- Closes the cell compartment on the back of a walking toy robot. A parent opens it with a screwdriver; a child must not.
- Datum: the axis of an M2.5 threaded insert in the back shell.
- Opening in the shell: 50 mm wide from 6.8 to 68.3 mm above the datum. Below that a tongue, 11 narrowing to 9.2 mm wide, ends 4.7 mm below the datum.
- The opening is a recess 1.5 mm deep, but 1.2 mm round the tongue, with a ledge behind it. Three AA cells lie 0.3 mm below the ledge.
- Two pockets, 6.4 mm wide and 12 mm either side of centre, run behind the shell's 1.5 mm wall at the upper edge.
- The M2.5 screw carries a 4.2 mm retaining washer behind the cover and must stay with it.
- In full view; it should suggest machine vents.
- 100,000 a year, indoor use.

The cover has to come off often, need a tool and lose nothing. One screw is enough if the other end hooks in.

It is an ABS injection moulding, a flat plate 1.5 mm thick, so it lies flush in the recess; only the tongue stands 0.3 mm proud of the shell round it. Its edge is 0.15 mm inside the opening all round.

Two hooks, 6 mm wide and 1.2 mm thick, reach 1.4 mm past the opening's upper edge. They sit 0.1 mm behind the shell's wall, so the cover tilts in and then swings shut. The pockets leave 0.2 mm at each side of a hook.

The tongue carries a 2.8 mm hole for the M2.5 screw. The 4.2 mm washer cannot pass it, so the loosened screw stays in the cover.

Louvres and a panel stand 0.6 mm proud and two discs 1.2 mm, all on the outside. The inner face stays flat over the cells.

CAD program (CadQuery, mm):

```python
"""Battery cover, in the robot's coordinates: z is up and +y points out of the back. The datum, the insert's axis, is at x = 0, z = 135.2."""

import cadquery as cq

WALL = 1.5
PACK_BACK = 43
COVER, COVER_SCREW, COVER_HOOKS = [(25, 203.5), (25, 142), (5.5, 142), (4.6, 130.5)], (0, 135.2), (-12, 12)
COVER_THREAD = (2.5, 8)
COVER_SEAT = PACK_BACK - WALL
INSET = 0.15


def block(x0, x1, y0, y1, z0, z1):
    return cq.Workplane("XY", origin=(x0, y0, z0)).box(x1 - x0, y1 - y0, z1 - z0, centered=False)


top = COVER[0][1]
cover = (
    cq.Workplane("XZ", origin=(0, PACK_BACK, 0))
    .polyline([*COVER, *[(-x, z) for x, z in COVER[::-1]]])
    .close()
    .offset2D(-INSET, "intersection")
    .extrude(WALL)
)
cover = cover.edges("|Y and (<X or >X)").fillet(0.6 - INSET)
cover = (
    cover.edges("|Y")
    .edges(cq.selectors.BoxSelector((-6, COVER_SEAT, 141.5), (6, PACK_BACK, 142.5)))
    .fillet(1 + INSET)
)
cover = cover.edges("|Y and <Z").fillet(4 - INSET)

for u in COVER_HOOKS:
    cover = cover.union(block(u - 3, u + 3, COVER_SEAT - 1.3, COVER_SEAT - 0.1, top - 3, top + 1.4))
    cover = cover.union(block(u - 3, u + 3, COVER_SEAT - 1, COVER_SEAT + 0.5, top - 3, top - 0.15))

louvres = (
    cq.Workplane("XZ", origin=(0, PACK_BACK + 0.6, 192 + 2 * 2.2))
    .rarray(2 * 15.5, 2.2, 2, 5)
    .rect(13, 1.1)
    .extrude(0.8)
    .edges("|Y")
    .fillet(0.4)
)
cover = cover.union(louvres)

panel = (
    cq.Workplane("XZ", origin=(0, PACK_BACK + 0.6, 180))
    .rect(26, 14)
    .extrude(0.8)
    .edges("|Y")
    .fillet(1)
)
cover = cover.union(panel)

button = (
    cq.Workplane("XY")
    .polyline([(0, PACK_BACK - 0.2), (5, PACK_BACK - 0.2), (3, PACK_BACK + 1.2), (0, PACK_BACK + 1.2)])
    .close()
    .revolve(360, (0, 0, 0), (0, 1, 0))
    .faces(">Y")
    .edges()
    .fillet(2)
)
for s in (1, -1):
    cover = cover.union(button.translate((s * 15.5, 0, 163)))

screw_hole = (
    cq.Workplane("XZ", origin=(0, PACK_BACK + 5, 0))
    .moveTo(*COVER_SCREW)
    .circle((COVER_THREAD[0] + 0.3) / 2)
    .extrude(WALL + 10)
)
result = cover.cut(screw_hole)
```
